- Drives the tray of an orbital shaker round a circle of 3.6 mm, at up to 2,500 rpm.
- Heights are from the underside of the lower main bearing.
- Main bearings: two 6202 (bore 15, width 11 mm), at 0 and 55 mm.
- Belt pulley, bore 15 mm: 73 to 93 mm, M5 set screw.
- Counterweight, bore 15 mm: 93 to 103 mm, opposite the crank, M5 set screw. It pulls with 840 N.
- Crank bearing: 6200 (bore 10, width 9 mm), 125 to 134 mm, on an axis 1.8 mm off. It carries up to 600 N and is pressed on last, to a height set by the tray.
- Trim weight, bore 15 mm: -43.5 to -35.5 mm, on the crank's side, M4 set screw.
- Pulley and counterweight are fitted from above, over the crank.
- There is no balancing machine, so the angles must be right as assembled.
- 2,000 a year.

Pulley and counterweight must pass over the crank, and this settles the top end. The crank's neck is 11.2 mm across and 1.8 mm off centre, so it reaches 7.4 mm from the main axis and stays inside the 15 mm shaft.

The shaft is turned from 42CrMo4 bar, with the offset pin turned in a second setting and the bearing seats ground. The seats are 0.01 mm over size. The rest of the shaft is 0.01 mm under, so that parts slide to their places. A 20 mm collar between the main bearings gives both inner rings a shoulder.

One flat, 0.8 mm deep on the crank's side, takes the set screws of pulley and counterweight. A second, opposite, takes the trim weight's. The flats set the angles without any tuning.

The largest bending moment, at the counterweight, is 600 x 0.0315 = 19 N m. That is about 70 MPa with the flat allowed for, which is low for this steel. The pin's shoulder stops 0.5 mm short of the bearing, so the tray can set its height.

CAD program (CadQuery, mm):

```python
"""Spindle. z = 0 lies 62 mm below the underside of the lower main bearing."""

import cadquery as cq

THROW = 1.8  # half the orbit
TRAY_Z = 196
MAIN_BEARING, PIN_BEARING = (15, 35, 11), (10, 30, 9)  # 6202, 6200: bore, outside, width
JOURNAL_FIT = 0.01
UPPER_Z = 117
LOWER_Z = 62
PULLEY_Z = 135
PULLEY_L = 20
WEIGHT_Z = PULLEY_Z + PULLEY_L
WEIGHT_T = 10
TRIM_Z = 18.5
TRIM_T = 8
FLAT, CRANK_Z, CRANK_SEAT = 0.8, 181, TRAY_Z - PIN_BEARING[2] - 0.5


def spindle_profile():
    r, w = MAIN_BEARING[0] / 2, MAIN_BEARING[2]
    slip, tight, collar = r - JOURNAL_FIT / 2, r + JOURNAL_FIT / 2, r + 2.5
    return [(r - 0.5, TRIM_Z), (slip, TRIM_Z + 0.5), (slip, LOWER_Z), (tight, LOWER_Z), (tight, LOWER_Z + w), (collar, LOWER_Z + w),
            (collar, UPPER_Z), (tight, UPPER_Z), (tight, UPPER_Z + w), (slip, UPPER_Z + w), (slip, CRANK_Z)]


def crank_profile():
    """The bearing is pressed on to the height that the tray sets, 0.5 mm clear of the shoulder."""
    r, top = (PIN_BEARING[0] + JOURNAL_FIT) / 2, TRAY_Z - 0.5
    return [(r + 0.6, CRANK_Z), (r + 0.6, CRANK_SEAT), (r, CRANK_SEAT), (r, top - 0.5), (r - 0.5, top)]


def round_bar(profile, y=0):
    """The solid inside a turned profile that runs from the bottom up."""
    return (
        cq.Workplane("XZ", origin=(0, y, 0))
        .polyline([(0, profile[0][1]), *profile, (0, profile[-1][1])])
        .close()
        .revolve(360, (0, 0, 0), (0, 1, 0))
    )


spindle = round_bar(spindle_profile()).union(round_bar(crank_profile(), THROW))

# one flat sets pulley and counterweight to the crank
spindle = spindle.cut(
    cq.Workplane("XY", origin=(0, MAIN_BEARING[0] / 2 - FLAT, PULLEY_Z))
    .box(20, 5, WEIGHT_Z + WEIGHT_T - PULLEY_Z, centered=(True, False, False))
)

# and one the trim weight
spindle = spindle.cut(
    cq.Workplane("XY", origin=(0, FLAT - MAIN_BEARING[0] / 2 - 5, TRIM_Z))
    .box(20, 5, TRIM_T, centered=(True, False, False))
)

result = spindle
```
